Inside each side beam a 10 mm cross plate takes the thrust of the track tensioner, 50 kN at worst, through a piston head 56 mm across. It can't carry that to the walls alone. Please design the rib that backs it; a pair lies level behind each plate, 29 mm above and below the thrust axis, and shares the load.

Datum is the cross plate's rear face on the thrust axis. The walls' inner faces are 97 mm to either side. The next obstacle is 86 mm behind. A 36 mm spigot comes through the plate by 18 mm, between the two ribs. The outer wall can be reached while the beam is open. The inner wall, 6 mm thick, goes on last and closes the space, so that joint can only be made from outside. Quantity: 800 a year.

Each rib is a short beam between the walls with 25 kN in its middle. Spread over the 56 mm head, that gives about 1.04 kN m at the centre. A 10 mm S355 plate 56 mm deep has a section modulus of 5,230 mm³, so it sees about 200 MPa even if the cross plate adds nothing.

The bending falls toward the walls, so the depth tapers from 56 mm over the head's width to 42 mm at each wall. That still leaves 30 mm to the next obstacle.

The end at the outer wall is plain. The other has a tab 30 mm wide and 12 long, which passes through a slot in the 6 mm inner wall and stands 6 mm proud. It can be welded there from outside after the beam is closed. The laser cuts rib and tab in one outline.

CAD program (OpenSCAD, mm):

```openscad
/* Seat rib. Two stand behind the piston's seat, and lead the track's tension into the walls.
They are welded to the seat on the bench and to the shell while the beam is open; the tab passes the inner wall, and is welded from outside.
x runs rearward from the seat's rear face, and y toward the outer wall; z = 0 is the rib's own middle plane, 29 mm above or below the thrust axis. */

$fn = 96;

BEAM_IN = 97;
INNER_T = 6;
GUSSET_T = 10;
TAB_W = 30;
TAB_L = INNER_T + 6;
PISTON_HEAD_D = 56;
SEAT_RIB_W = 56;
SEAT_RIB_END = 42;

eps = 0.01;

module half() {
    polygon([
        [0, -eps],
        [0, BEAM_IN],
        [SEAT_RIB_END, BEAM_IN],
        [SEAT_RIB_W, PISTON_HEAD_D / 2],
        [SEAT_RIB_W, -eps]
    ]);
}

linear_extrude(height = GUSSET_T, center = true)
    union() {
        half();
        mirror([0, 1]) half();
        translate([(SEAT_RIB_END - TAB_W) / 2, -BEAM_IN - TAB_L])
            square([TAB_W, TAB_L + eps]);
    }
```
